A cylinder's rod end pulls on a 35 mm pin between two steel plates that stand 60 mm apart. The rod end's inner ring is 43 mm wide and about 49 mm across its side faces; its housing is 28 mm wide. Something must fill the gap on each side, so that the rod end stays in the middle and can't wander along the pin. The plates end in a 40 mm radius round the pin. Only light side forces act, and the joint swings slowly indoors. Two go into each machine, 80 a year.

The gap on each side is (60 - 43) / 2 = 8.5 mm. A flat ring cut from 8 mm plate fills it with 0.5 mm to spare, so it can be slipped in beside the rod end before the pin goes through. No face needs machining for that.

The bore is 35.4 mm, loose on the pin. The outside is 55 mm: enough to cover the inner ring's whole side face, and well inside the plates' 80 mm ends.

With next to no load, S235 is enough. The ring is laser-cut, tumbled to take off the burr, and zinc plated, as paint would rub off between the faces.

CAD program (FreeCAD, mm):

```python
"""Tail spacer."""

import FreeCAD as App
import Part
from FreeCAD import Vector

WELD_PLAY = 0.4
TAIL_SPACER_D, TAIL_SPACER_T = 55, 8
LIFT_EYE_BORE = 35


def make_tail_spacer():
    spacer = Part.makeCylinder(TAIL_SPACER_D / 2, TAIL_SPACER_T)
    hole = Part.makeCylinder((LIFT_EYE_BORE + WELD_PLAY) / 2, TAIL_SPACER_T + 2, Vector(0, 0, -1))
    return spacer.cut(hole)


result = make_tail_spacer()
Part.show(result)
```
